We need 20 a year of the earthed upper electrode for a reactive ion etcher, which faces a 152 mm powered electrode with a 100 mm wafer on it, at gaps from 30 to 160 mm set by hand. It hangs on a 19 mm steel stem that ends in an M10 x 1 spigot 8 mm long below its shoulder, and through which it is earthed. With heights from the lid's underside, a gas plate 150 mm across, with 36 holes of 1 mm round a 24.6 mm centre hole, ends at 14 in a 284 mm recess; fully raised, the stem's shoulder is level with that face, and the electrode must stop against the plate, stay above the lid's underside and still let the gas through, in CF4, CHF3, SF6 and oxygen plasma of up to 500 W.

The electrode must be flat, earthed, open to gas and light enough to move by hand. In 6061 it weighs about 0.41 kg; in steel it would be near 1.2. Aluminium also forms a fluoride that doesn't evaporate, so fluorine plasma hardly eats it. I cut a disc by laser, turn it and drill it. It is left bare, and its thread earths it through the stem.

At 180 mm it reaches 14 mm beyond the powered electrode all round, so at the smallest gaps the field bends mostly outside the wafer's area. At 160 mm, more than the powered electrode's own width, it bends over the wafer too; there the ions are steered by the thin sheath on the powered electrode, which reaches 26 mm beyond the wafer. The lower rim is chamfered by 1.5 mm.

A 30 mm hub, 2 mm high, gives the stem's 8 mm spigot its full length while the disc stays 6 mm thick. It also meets the gas plate round its centre hole and keeps a 2 mm gap for the gas.

Sixty holes of 1.5 mm lie on four circles from 40 to 160 mm. Together they open 106 mm² against the plate's 28, so they throttle the gas less than the plate does. They are too narrow for plasma to burn in.

The part in OpenSCAD (millimetres):

```openscad
// Anode. z = 0 is its lower face, 6 above the lid's underside when fully raised; z points up.

$fn = 96;

ANODE_D = 180;
ANODE_T = 6;
ANODE_HOLE = 1.5;
eps = 0.01;

// A profile of (diameter, z), revolved about z.
module turned(profile) {
    rotate_extrude($fn = 360)
        polygon([for (p = profile) [p[0] / 2, p[1]]]);
}

// Rings of holes, each given as (circle diameter, count).
module gas_holes(circles) {
    for (c = circles, k = [0 : c[1] - 1])
        rotate(15 + 360 * k / c[1])
            translate([c[0] / 2, 0])
                circle(d = ANODE_HOLE, $fn = 32);
}

difference() {
    turned([
        [10, 0], [ANODE_D - 3, 0], [ANODE_D, 1.5], [ANODE_D, ANODE_T],
        [30, ANODE_T], [30, ANODE_T + 2], [10, ANODE_T + 2]
    ]);
    translate([0, 0, -eps])
        linear_extrude(ANODE_T + 2 * eps)
            gas_holes([[40, 6], [80, 12], [120, 18], [160, 24]]);
}
```
